An outdoor camera head of 10 kg turns endlessly on this fixed foot, which must go back with the same aim after service; 120 are made a year. From the foot's underside on the pan axis, four risers at (±60, ±60) have 12 mm spigots that enter by 1.5 mm, with M6 threads for cap screws whose heads and washers stack 9.2 mm high; a fixed spindle has a 28 mm spigot, a 56 mm flange that sits 8 mm up and M4 threads on a 45 mm circle, and round it a 70 mm hub turns from 15 mm up, inside a 70 × 90 × 10 seal whose top is at 37 mm, below a turning housing at 39 mm. Beyond a radius of 74 mm the cameras sweep 15.5 mm above the underside, and shocks of 5 g act 130 mm up.

Seal seat, spindle pilot and risers must agree, so I mill the foot from one aluminium 6061 plate and bore seat and pilot in one set-up.

The flange is 146 mm square and 6 mm thick. Bolts and washers on top would reach 15.2 mm, only 0.3 mm under the cameras, so a spot face 1 mm deep brings them down to 14.2. In a shock, 490 N × 130 mm = 64 N m, which pulls 265 N on each of two bolts.

For repeatable aim, one riser seat is a close 12 mm round and its neighbour a slot 1.5 mm longer. The other two are 13.5 mm and free, so the four never fight.

A pedestal 112 mm square, with two sloping ribs on each side, rises to 24 mm. Above it a 100 mm neck ends at 37 mm, 2 mm under the housing, and leaves a 5 mm wall round the seal. A sharp mouth on the seal seat would shave the seal's rubber as it is pressed in, so the mouth has a lead-in chamfer 1 mm deep, at 20° to the axis. That leaves 9 mm of the seat's depth to grip the seal, and 4.6 mm of wall at the rim. The 76 mm well clears the hub by 3 mm. Its floor is 8 mm thick, enough to sink the M4 heads from below. Tumbling and powder coat finish it, with the seal seat, the well's floor, the pilot and the riser seats masked: a coat of 0.06 mm or more a side would close the fits.

CAD program (FreeCAD, mm):

```python
"""Head base."""

import math
import FreeCAD as App
import Part
from FreeCAD import Vector

CLEAR = {3: 3.4, 4: 4.5, 5: 5.5, 6: 6.6}
COUNTERBORE = {3: (6.5, 3.4), 4: (8, 4.4)}
SIDES = (-1, 1)


def polar(radius, degrees):
    return radius * math.cos(math.radians(degrees)), radius * math.sin(math.radians(degrees))


def ring(radius, count, start=0):
    return [polar(radius, start + 360 * k / count) for k in range(count)]


def corners(a, b, x=0, y=0):
    return [(x + i * a, y + j * b) for i in SIDES for j in SIDES]


RISER_SPIGOT = 12
RISER_SUNK = 1.5
RISER_PLAY = 1.5
BASE_SIDE, BASE_R, BASE_T, BASE_BOLTS, BASE_HOLE = 146, 14, 6, corners(60, 60), 7
SPOT_D = 13
SPOT_DEEP = 1
PEDESTAL_SIDE, PEDESTAL_R, PEDESTAL_H, PEDESTAL_EDGE_R = 112, 22, 24, 4
RIB_X, RIB_W, RIB_L, RIB_FILLET, FOOT_BLEND = 27, 4, 12, 4, 3
NECK_D, NECK_H = 100, 37
PAN_SEAL, WELL_D, WELL_Z, SPINDLE_SPIGOT, SPINDLE_SCREWS = (70, 90, 10), 76, 8, 28, ring(22.5, 4, 45)
SEAL_LEAD_IN = 1  # depth of the chamfer that leads the seal into its seat, at 20 degrees to the axis
SEAL_MOUTH = PAN_SEAL[1] + 2 * SEAL_LEAD_IN * math.tan(math.radians(20))


def outline(points, z=0):
    """A face at height z from its corners (x, y, radius)."""
    places = [Vector(x, y, z) for x, y, radius in points]
    arcs = []
    for k, (x, y, radius) in enumerate(points):
        corner = places[k]
        back = (places[k - 1] - corner).normalize()
        ahead = (places[(k + 1) % len(places)] - corner).normalize()
        half = back.getAngle(ahead) / 2
        reach = radius / math.tan(half)
        middle = corner + (back + ahead).normalize() * (radius / math.sin(half) - radius)
        arcs.append((corner + back * reach, middle, corner + ahead * reach))
    edges = []
    for k, (start, middle, end) in enumerate(arcs):
        edges.append(Part.Arc(start, middle, end).toShape())
        edges.append(Part.LineSegment(end, arcs[(k + 1) % len(arcs)][0]).toShape())
    return Part.Face(Part.Wire(edges))


def slab(side, radius, z=0):
    half = side / 2
    return outline([(-half, -half, radius), (half, -half, radius), (half, half, radius), (-half, half, radius)], z)


def sunk_hole(d, depth, x, y):
    """The room of a counterbored clearance hole, above z = 0."""
    wide, deep = COUNTERBORE[d]
    return [
        Part.makeCylinder(CLEAR[d] / 2, depth, Vector(x, y, 0)),
        Part.makeCylinder(wide / 2, deep, Vector(x, y, 0)),
    ]


def ribbed_pedestal(length=RIB_L, z=0):
    half, side = PEDESTAL_SIDE / 2, []
    for x in (-RIB_X, RIB_X):
        side += [
            (half, x - RIB_W / 2, RIB_FILLET),
            (half + length, x - RIB_W / 2, 1),
            (half + length, x + RIB_W / 2, 1),
            (half, x + RIB_W / 2, RIB_FILLET),
        ]
    side.append((half, half, PEDESTAL_R))
    return outline([(x * c - y * s, x * s + y * c, r) for c, s in ((1, 0), (0, 1), (-1, 0), (0, -1)) for x, y, r in side], z)


def riser_seats():
    """One round seat and one slot put the head back where it was aimed from; the other two are free."""
    x, y = BASE_BOLTS[0]
    seats = [Part.makeCylinder(RISER_SPIGOT / 2, RISER_SUNK, Vector(x, y, 0))]
    x, y = BASE_BOLTS[1]
    r, low, high = RISER_SPIGOT / 2, y - RISER_PLAY / 2, y + RISER_PLAY / 2
    slot = Part.Wire([
        Part.Arc(Vector(x + r, high, 0), Vector(x, high + r, 0), Vector(x - r, high, 0)).toShape(),
        Part.LineSegment(Vector(x - r, high, 0), Vector(x - r, low, 0)).toShape(),
        Part.Arc(Vector(x - r, low, 0), Vector(x, low - r, 0), Vector(x + r, low, 0)).toShape(),
        Part.LineSegment(Vector(x + r, low, 0), Vector(x + r, high, 0)).toShape(),
    ])
    seats.append(Part.Face(slot).extrude(Vector(0, 0, RISER_SUNK)))
    for x, y in BASE_BOLTS[2:]:
        seats.append(Part.makeCylinder((RISER_SPIGOT + RISER_PLAY) / 2, RISER_SUNK, Vector(x, y, 0)))
    return seats


reach = PEDESTAL_SIDE / 2 + RIB_L

# Plate and ribbed pedestal, blended at the foot
base = slab(BASE_SIDE, BASE_R).extrude(Vector(0, 0, BASE_T))
base = base.fuse(ribbed_pedestal(RIB_L + 1, BASE_T).extrude(Vector(0, 0, RIB_L))).removeSplitter()
top = [f for f in base.Faces if abs(f.CenterOfMass.z - BASE_T) < 1e-4][0]
foot = min(top.Wires, key=lambda wire: wire.BoundBox.XLength)
base = base.makeFillet(FOOT_BLEND, foot.Edges)

# Slope of the ribs
width = RIB_X + RIB_L
slope = Part.Face(Part.makePolygon([
    Vector(reach, -width, BASE_T),
    Vector(reach + RIB_L, -width, BASE_T),
    Vector(reach + RIB_L, -width, PEDESTAL_H),
    Vector(reach + BASE_T - PEDESTAL_H, -width, PEDESTAL_H),
    Vector(reach, -width, BASE_T),
])).extrude(Vector(0, 2 * width, 0))
for k in range(4):
    base = base.cut(slope.rotated(Vector(0, 0, 0), Vector(0, 0, 1), 90 * k)).removeSplitter()

# Top of the pedestal
cap = slab(PEDESTAL_SIDE, PEDESTAL_R, BASE_T + RIB_L).extrude(Vector(0, 0, PEDESTAL_H - BASE_T - RIB_L))
base = base.fuse(cap).removeSplitter()
base = base.makeFillet(PEDESTAL_EDGE_R, [e for e in base.Edges if abs(e.CenterOfMass.z - PEDESTAL_H) < 1e-4])

# Neck, with the seat of the seal, the well and the spindle's spigot
base = base.fuse(Part.makeCylinder(NECK_D / 2, NECK_H)).removeSplitter()
base = base.cut(Part.makeCylinder(PAN_SEAL[1] / 2, PAN_SEAL[2], Vector(0, 0, NECK_H - PAN_SEAL[2])))
base = base.cut(Part.makeCone(PAN_SEAL[1] / 2, SEAL_MOUTH / 2, SEAL_LEAD_IN, Vector(0, 0, NECK_H - SEAL_LEAD_IN)))
base = base.cut(Part.makeCylinder(WELL_D / 2, NECK_H - WELL_Z, Vector(0, 0, WELL_Z)))
base = base.cut(Part.makeCylinder(SPINDLE_SPIGOT / 2, NECK_H))

# Bolts, riser seats and spindle screws
holes = []
for x, y in BASE_BOLTS:
    holes.append(Part.makeCylinder(BASE_HOLE / 2, BASE_T, Vector(x, y, 0)))
    holes.append(Part.makeCylinder(SPOT_D / 2, SPOT_DEEP, Vector(x, y, BASE_T - SPOT_DEEP)))
holes += riser_seats()
for x, y in SPINDLE_SCREWS:
    holes += sunk_hole(4, WELL_Z, x, y)
for hole in holes:
    base = base.cut(hole)

result = base.removeSplitter()
Part.show(result)
```
